Four of these hold a plate with two small motors at a set distance behind a bearing plate, leaving space for gears between.

- Distance between the two aluminium plates: 18 mm, equal on all four so that the gears run true.
- Each plate has a seat 5 mm in diameter and 1.5 mm deep. Beyond it, the bearing plate has an M3 thread and the motor plate a 3.4 mm hole, all on one axis.
- Nearest neighbours: the gear wheel's teeth, 3.6 mm from that axis, and the housing wall, 3.8 mm.
- Load: the M3 screw's pull, about 2 kN; sideways about 12 N from the motors' torque.
- Grease on all sides.
- 8,000 a year.

Space decides the diameter. With the gear teeth 3.6 mm from the axis, I take 6.5 mm and keep about 0.4 mm of air.

A spigot at each end, 4.97 mm in diameter and 1.3 mm long, centres the post in its seats. It is shorter than the seat is deep, so the shoulders always touch first and set the 18 mm. The shoulder ring is 13.5 mm², and 2 kN on it gives about 150 MPa, which the aluminium plates can bear.

A 3.2 mm hole runs right through, so one long M3 screw clamps both plates and the post needs no thread. The side load is trifling.

At 8,000 a year this is bar work: free-cutting steel, bought bright, drilled and turned on an automatic lathe. Both shoulders are cut to length as one dimension.

The part in build123d (millimetres):

```python
"""Post."""

from build123d import *

SEAT_PLAY = 0.03
POST_D, POST_L, POST_SPIGOT_D, POST_SPIGOT_L, POST_BORE = 6.5, 18, 5, 1.5, 3.2


def section(*points):
    """Half the section of a turned piece, through (diameter, z)."""
    return Face(Wire.make_polygon([(d / 2, 0, z) for d, z in points]))


def post_profile():
    d, end = POST_SPIGOT_D - SEAT_PLAY, POST_SPIGOT_L - 0.2
    return [(d - 0.4, POST_L + end), (d, POST_L + end - 0.2), (d, POST_L), (POST_D, POST_L), (POST_D, 0), (d, 0), (d, 0.2 - end), (d - 0.4, -end)]


with BuildPart() as post:
    profile = post_profile()
    revolve(section(*profile, (POST_BORE, profile[-1][1]), (POST_BORE, profile[0][1])), Axis.Z)

result = post.part
```
